On each of two travelling carriages in a coater stands a post that guides an arm up and down and carries its lift drive. Heights count from the carriage's top: a 110 mm profile rail, 15 mm wide, is centred at 130 mm on the post's rear face, its slide must stop with its upper end at 176.4 mm, and a drive shelf 8 mm thick is fixed at 67 mm. The drive pushes with up to 150 N along a line 43 mm behind that face. The post passes through a 14 mm slot between dust covers at 24 mm, the arm sweeps over it at 213 mm, and the carriage is 46 mm wide; a sheet cover is fixed to the post's flanks. On one of the two posts an M3 screw holds the lift's home sensor to the rear face, at 89 mm and 19.7 mm left of the middle as seen from the front. The rail's slide runs 4 mm off the face, and 400 posts are needed a year.

The slot in the dust covers limits the thickness: 10 mm leaves 2 mm of air on each side. What the post lacks in depth it gains in width, the full 46 mm of the carriage.

The worst case is the drive pushing the slide against its stop. Then 150 N acts 48 mm from the post's middle plane, which is 7.2 N·m. At the shelf's counterbored holes, the weakest section, that gives 7,200 / 527 = 14 N/mm², far below what 6061-T6 bears.

A raised edge, 5 mm wide and 2 mm high, runs beside the rail's seat. The rail is pushed against it and so stands upright without adjustment, and the slide clears it by 2 mm. A hole at 179.4 mm takes a pressed 6 mm pin, whose lower side stops the slide at 176.4.

The shelf's screws enter from the front with sunk heads, and the flanks have M3 threads for the cover. I mill the post from aluminium, 193 mm high, so it ends 20 mm below the arm.

The part in OpenSCAD (millimetres):

```openscad
// Lift post. The carriage's top, from which heights count, lies at z = 47; the rear face looks along +y and lies at y = -18.

$fn = 96;
eps = 0.01;

// M4 screws
CLEAR = 4.5;
COUNTERBORE = 8;
SINK = 4.5;  // its depth

TIGHT = 0.02;
FLOOR = 5;
BASE_T = 10;
BASE_TOP = FLOOR + BASE_T;
BED_T = 8;
BED_TOP = BASE_TOP + BED_T;
RAIL_W = 15;
RAIL_PITCH = 40;
RAIL_EDGE_W = 5;  // the machined edge that a rail is pushed against
RAIL_EDGE_H = 2;
BLOCK_L = 58.8;
BLOCK_H = 16;
NOZZLE_LIFT = [-2, 40];
TOWER_W = 46;
CARRIAGE_Z = BED_TOP + BLOCK_H;
CARRIAGE_T = 8;
CARRIAGE_TOP = CARRIAGE_Z + CARRIAGE_T;
LIFT_POST_T = 10;
LIFT_POST_MID = -23;
LIFT_POST_Y = [LIFT_POST_MID - LIFT_POST_T / 2, LIFT_POST_MID + LIFT_POST_T / 2];
LIFT_POST_TOP = 240;
LIFT_POST_SCREW_X = 14;
LIFT_RAIL_L = 110;
LIFT_RAIL_Z = 177;
LIFT_SLIDE_Z = 154;
LIFT_STOP_D = 6;
LIFT_STOP_SEAT = 7;
LIFT_STOP = [12, LIFT_POST_Y[1], LIFT_SLIDE_Z + BLOCK_L / 2 + NOZZLE_LIFT[1] + LIFT_STOP_D / 2];
LIFT_SENSOR = [-19.7, LIFT_POST_Y[1], 136];
SHELF_Z = 114;
SHELF_SCREW_X = 11;
TOWER_SCREW_Z = [95, 215];

function rail_holes(length) =
    let (count = floor((length - 12) / RAIL_PITCH) + 1)
    [for (k = [0 : count - 1]) (k - (count - 1) / 2) * RAIL_PITCH];

// Drills along +z, from just below the face at z = 0.
module hole(d, depth) {
    translate([0, 0, -eps])
        cylinder(d = d, h = depth + eps);
}

module counterbore(depth) {
    hole(CLEAR, depth);
    hole(COUNTERBORE, SINK);
}

module body() {
    translate([-TOWER_W / 2, LIFT_POST_Y[0], CARRIAGE_TOP])
        cube([TOWER_W, LIFT_POST_T, LIFT_POST_TOP - CARRIAGE_TOP]);
    translate([-RAIL_W / 2 - RAIL_EDGE_W, LIFT_POST_Y[1] - eps, LIFT_RAIL_Z - LIFT_RAIL_L / 2])
        cube([RAIL_EDGE_W, RAIL_EDGE_H + eps, LIFT_RAIL_L]);
}

difference() {
    body();

    // carriage screws
    for (x = [-1, 1] * LIFT_POST_SCREW_X)
        translate([x, LIFT_POST_MID, CARRIAGE_TOP])
            hole(4, 10);

    // rail screws and sensor
    for (p = concat([for (z = rail_holes(LIFT_RAIL_L)) [0, LIFT_POST_Y[1], LIFT_RAIL_Z + z]],
                    [LIFT_SENSOR]))
        translate(p)
            rotate([90, 0, 0])
                hole(3, LIFT_POST_T + eps);

    // seat of the lift stop
    translate(LIFT_STOP)
        rotate([90, 0, 0])
            hole(LIFT_STOP_D - TIGHT, LIFT_STOP_SEAT);

    // shelf screws
    for (x = [-1, 1] * SHELF_SCREW_X)
        translate([x, LIFT_POST_Y[0], SHELF_Z])
            rotate([-90, 0, 0])
                counterbore(LIFT_POST_T + eps);

    // cover screws
    for (side = [-1, 1], z = TOWER_SCREW_Z)
        translate([side * TOWER_W / 2, LIFT_POST_MID, z])
            rotate([0, -side * 90, 0])
                hole(3, 7);
}
```
